- Where it works: above a robot's forearm, from a levelling triangle at the elbow to a horn on the wrist.
- Distance between the two pins: 1,400 mm.
- Each end turns on a sealed roller bearing, 40 × 68 × 38 mm, centred on the rod's middle plane.
- The triangle's face is 26 mm to the near side of that plane; the horn's face is 26 mm to the far side. Each bearing gets a cap on the side away from its neighbour, with four M4 screws on an 81 mm circle.
- Steady load up to 7 kN; in an emergency stop 28 kN, push or pull.
- The arm carries the rod's weight. Outdoors, dust and water.
- 150 are needed each year.

Buckling governs a slender rod 1,400 mm long that is pushed with 28 kN. A section of about 61 × 34 mm at mid-length buckles near 63 kN, a margin of 2.2. Direct stress there is only 14 MPa, so a stronger aluminium would gain nothing. I use A356, sand-cast and brought to T6.

Nothing stands in its way, so the rod is straight. It deepens gently to 72 mm at the triangle's end and 76 mm at the wrist's, where it runs into the eyes.

Its neighbours stand on opposite sides, so the two bearings go in from opposite faces, each against a 3 mm lip beside its neighbour. The eyes are 44 mm wide: 38 for the bearing, 3 for the lip and 3 for the cap's spigot. Only eye faces, seats and cap threads are machined. The parting runs along the middle plane, with 1.5° of draft to each side.

CAD program (build123d, mm):

```python
"""Upper rod."""

import math
from bisect import bisect
from collections import namedtuple
from itertools import accumulate
from build123d import *

FOREARM = 1400
DRAFT = 1.5
LEAD_IN, REAMING = 1, 0.15  # a bore's chamfer; what a reamer takes off a side
EDGE_BREAK = 1  # where a milled face meets the cast skin
EYE_R = 50
EYE_W = 44
EYE_LIP = 3
EYE_BEARING = (40, 68, 38)  # SL04 5008, sealed
PRESS = 0.03
CAP_PCD = 81
LEVEL_ROD_ROWS = [(0, -38, 38, 19, 5), (110, -30, 46, 19, 5), (330, -8, 52, 19, 5), (450, -6, 50, 19, 5), (620, -16, 44, 19, 5), (900, -40, 36, 19, 5), (1110, -48, 40, 19, 5), (1250, -40, 40, 19, 5)]  # another rod's, which rod_casting makes too
LEVEL_ROD_RECESS, LEVEL_ROD_WEB = ((226, 14), (307, 14), 16), 14
UPPER_ROD_ROWS = [(0, -36, 36, 17, 5), (150, -33, 33, 17, 5), (700, -30, 31, 17, 5), (1250, -35, 35, 17, 5), (1400, -38, 38, 17, 5)]
PITCH = {3: 0.5, 4: 0.7, 5: 0.8, 6: 1, 8: 1.25, 10: 1.5, 12: 1.75, 16: 2, 20: 2.5}
TAP_DRILL = {3: 2.5, 4: 3.3, 5: 4.2, 6: 5, 8: 6.8, 10: 8.5, 12: 10.2, 16: 14, 20: 17.5}
OVER = Rot(0, 180, 0)  # looks the other way, its Y kept
CUT = Mode.SUBTRACT


def section(x, y0, y1, z0, z1, n, mid, slope):
    """The outline across X at x: n = 2 is an ellipse, 6 nearly square. Both halves lean in from mid by slope, the draft."""
    y, half, edges = (y0 + y1) / 2, (y1 - y0) / 2, []
    for high in (z1 - mid, z0 - mid):
        lean = min(slope * abs(high), 0.6 * half)
        turns = [k * math.pi / 400 for k in range(401)]
        rise = [abs(math.sin(t)) ** (2 / n) if 0 < k < 400 else 0 for k, t in enumerate(turns)]
        fine = [Vector(x, y + (half - lean * r) * math.copysign(abs(math.cos(t)) ** (2 / n), math.cos(t)), mid + high * r) for t, r in zip(turns, rise)]
        run = [0, *accumulate((b - a).length for a, b in zip(fine, fine[1:]))]
        spots = [(bisect(run, s := run[-1] * k / 12) - 1, s) for k in range(1, 12)]
        points = [fine[0], *(fine[i] + (fine[i + 1] - fine[i]) * ((s - run[i]) / (run[i + 1] - run[i])) for i, s in spots), fine[-1]]
        ways = [Vector(0, -lean, way * high).normalized() * (run[-1] / 12) for way in (1, -1)]
        edges.append(Edge.make_spline(points, ways, parameters=list(range(13)), scale=False))
    return Wire(edges)


def rounded(row, depth):
    """Rows that close an end over depth, as a barrel about Y."""
    x, y0, y1, z0, z1, n, mid = row
    return [(x + depth * (1 - math.sqrt(1 - f * f)), y0, y1, mid + (z0 - mid) * f, mid + (z1 - mid) * f, n, mid) for f in (0.12, 0.2, 0.3, 0.4, 0.5, 0.6, 0.7, 0.8, 0.87, 0.93, 0.97, 0.99, 1)]


def even(rows, count):
    """Rows at even steps, on curves that pass through the given ones and never overshoot them."""
    steps = [math.hypot(b[0] - a[0], max(abs(v - u) for u, v in zip(a[1:5], b[1:5]))) for a, b in zip(rows, rows[1:])]
    rates = [[(v - u) / h for u, v in zip(a, b)] for a, b, h in zip(rows, rows[1:], steps)]
    slopes = [rates[0], *([2 * p * q / (p + q) if p * q > 0 else 0 for p, q in zip(a, b)] for a, b in zip(rates, rates[1:])), rates[-1]]
    out = []
    for i in range(count):
        s, k = i * sum(steps) / (count - 1), 0
        while k < len(steps) - 1 and s > steps[k]:
            s, k = s - steps[k], k + 1
        t, h = s / steps[k], steps[k]
        out.append([(1 + 2 * t) * (1 - t) ** 2 * a + t * (1 - t) ** 2 * h * p + t * t * (3 - 2 * t) * b + t * t * (t - 1) * h * q for a, b, p, q in zip(rows[k], rows[k + 1], slopes[k], slopes[k + 1])])
    return out


def flowing(rows, parting="XY", start=0, end=0, count=24):
    """A link's smooth body through its rows, drafted from the parting plane, XY or XZ. start, end: the radii of its round ends."""
    flat = parting == "XY"
    rows = [(x, a, b, -h, h, n, 0) if flat else (x, -h, h, a, b, n, 0) for x, a, b, h, n in rows]
    if start:
        rows = rounded(rows[0], start) + rows[1:]
    if end:
        rows = rows[:-1] + rounded(rows[-1], -end)[::-1]
    at = Plane.XY if flat else Plane((0, 0, 0), (1, 0, 0), (0, 1, 0))
    return Solid.make_loft([at * section(*row, math.tan(math.radians(DRAFT))) for row in even(rows, count)])


def outline(corners, radius=0):
    """A polygon with round corners; a third number at a corner is its own radius."""
    with BuildSketch() as sketch:
        Polygon(*[c[:2] for c in corners], align=None)
        for corner in corners:
            if r := corner[2] if len(corner) > 2 else radius:
                fillet(sketch.vertices().sort_by_distance((*corner[:2], 0))[0], r)
    return sketch.sketch


def oval(a, b, width, wall=0):
    """A round-ended slot from a to b overall, or that with a wall round it."""
    a, b = Vector(a), Vector(b)
    with BuildSketch() as sketch:
        with Locations((a + b) / 2):
            SlotOverall((b - a).length + 2 * wall, width + 2 * wall, rotation=math.degrees(math.atan2((b - a).Y, (b - a).X)))
    return sketch.sketch


def drafted(shape, low, parting, high, edge=0, draft=DRAFT):
    """An outline on the parting plane, drawn down to low and up to high with draft; edge rounds its two ends."""
    with BuildPart() as slab:
        face = shape.faces()[0].moved(Pos(0, 0, parting))
        face = face if face.normal_at().Z > 0 else -face
        if high > parting:
            extrude(face, high - parting, taper=draft)
        if low < parting:
            extrude(-face, parting - low, taper=draft)
        if edge:
            fillet([e for f in slab.faces().filter_by(Plane.XY) if abs(f.center().Z - parting) > 0.01 for e in f.edges()], edge)
    return slab.part


def turned(profile):
    """A solid of revolution about Z from corners (r, z); a third number rounds that corner."""
    with BuildPart() as spun:
        with BuildSketch(Plane.XZ):
            add(outline(profile))
        revolve(axis=Axis.Z)
    return spun.part


def boss(r, low, parting, high):
    """A round boss, widest at the parting."""
    slope = math.tan(math.radians(DRAFT))
    middle = [(r, parting)] if low < parting < high else []
    return turned([(0, low), (r - abs(parting - low) * slope, low), *middle, (r - abs(high - parting) * slope, high), (0, high)])


Holes = namedtuple("Holes", "kind places d depth sink pilot", defaults=[None, None])  # kind: tap, tap through, drill, ream, blind ream; sink: (d, depth) of a counterbore, or d of a countersink; pilot: a deeper drill before the tap or reamer
Seat = namedtuple("Seat", "place d depth cored through", defaults=[False])  # cored: the hole that the casting has there; through: with a lead-in at both ends
Rim = namedtuple("Rim", "place r")  # the outer edge of a faced boss


def circle(pcd, count, start=0, at=Pos()):
    return [at * Rot(0, 0, start + 360 * k / count) * Pos(pcd / 2, 0, 0) for k in range(count)]


def both(z, at=Pos()):
    """The two faces of a hub that is 2 z wide."""
    return [at * Pos(0, 0, z), at * OVER * Pos(0, 0, z)]


def pilot_depth(holes):
    return holes.pilot or (holes.depth + 3 * PITCH[holes.d] if holes.kind == "tap" else holes.depth)


def cutter(holes):
    r, deep = holes.d / 2, holes.depth
    side = [(r, 0), (r, -deep), (0, -deep)]
    if holes.kind == "tap" or holes.pilot:
        core, end = TAP_DRILL[holes.d] / 2 if holes.kind == "tap" else r - REAMING, pilot_depth(holes)
        side = [(r, 0), (r, -deep), (core, -deep), (core, -end), (0, -end - 0.6 * core)]
    elif holes.kind == "blind ream":
        side[-1] = (0, -deep - 0.6 * r)
    if isinstance(holes.sink, tuple):
        side = [(holes.sink[0] / 2, 0), (holes.sink[0] / 2, -holes.sink[1]), (r, -holes.sink[1])] + side[1:]
    elif holes.sink:
        side = [(holes.sink / 2, 0), (r, r - holes.sink / 2)] + side[1:]
    return turned([(0, 0.5), (side[0][0], 0.5), *side])


def cut_holes(table):
    for holes in table:
        with Locations(*holes.places):
            add(cutter(holes), mode=CUT)


def cut_seats(table):
    for seat in table:
        r, deep = seat.d / 2, seat.depth
        end = [(r, LEAD_IN - deep), (r + LEAD_IN, -deep), (r + LEAD_IN, -deep - 1), (0, -deep - 1)] if seat.through else [(r, -deep), (0, -deep)]
        with Locations(seat.place):
            add(turned([(0, 1), (r + LEAD_IN, 1), (r + LEAD_IN, 0), (r, -LEAD_IN), *end]), mode=CUT)


def rims(faces, r, rise=0):
    """Those of bosses of radius r, whose faces stand rise above the parting."""
    return [Rim(face, r - rise * math.tan(math.radians(DRAFT))) for face in faces]


def break_rims(table):
    for place, r in table:
        with Locations(place):
            add(turned([(r - EDGE_BREAK - 0.5, 0.5), (r + 0.5, -EDGE_BREAK - 0.5), (r + 0.5, 0.5)]), mode=CUT)


def eye_seats(faces):
    """An eye's bearing goes in from its face, against a lip."""
    return [Seat(p, EYE_BEARING[1] - PRESS, EYE_W - EYE_LIP, EYE_BEARING[1] - 10) for p in faces]


CAP_SCREWS = circle(CAP_PCD, 4, 45)


def eye_holes(faces):
    return [Holes("tap", [face * p for face in faces for p in CAP_SCREWS], 4, 10)]


EYE_FACE = Pos(0, 0, EYE_W / 2)
UPPER_ROD_EYES = [OVER * EYE_FACE, Pos(FOREARM, 0, 0) * EYE_FACE]


def eye_rims(eyes):
    return rims([face for eye in eyes for face in both(EYE_W / 2, eye * Pos(0, 0, -EYE_W / 2))], EYE_R, EYE_W / 2)


def eye_core():
    """Its two drafts meet at the parting."""
    r = EYE_BEARING[1] / 2 - 5
    return turned([(0, -40), (r + 1, -40), (r, 0), (r + 1, 40), (0, 40)])


def rod_casting(rows, stock=0):
    with BuildPart() as rod:
        add(flowing(rows, count=14))
        with Locations((0, 0), (rows[-1][0], 0)):
            add(boss(EYE_R, -EYE_W / 2 - stock, 0, EYE_W / 2 + stock))
            add(eye_core(), mode=CUT)
        if rows is LEVEL_ROD_ROWS:
            with Locations(Pos(), Pos(0, 2 * LEVEL_ROD_RECESS[0][1], 0) * Rot(180, 0, 0)):
                add(drafted(oval(*LEVEL_ROD_RECESS), LEVEL_ROD_WEB, EYE_W / 2, EYE_W / 2, draft=8), mode=CUT)
    return rod.part


rows = UPPER_ROD_ROWS
eyes = UPPER_ROD_EYES

with BuildPart() as rod:
    add(rod_casting(rows))
    break_rims(eye_rims(eyes))
    cut_seats(eye_seats(eyes))
    cut_holes(eye_holes(eyes))

result = rod.part
```
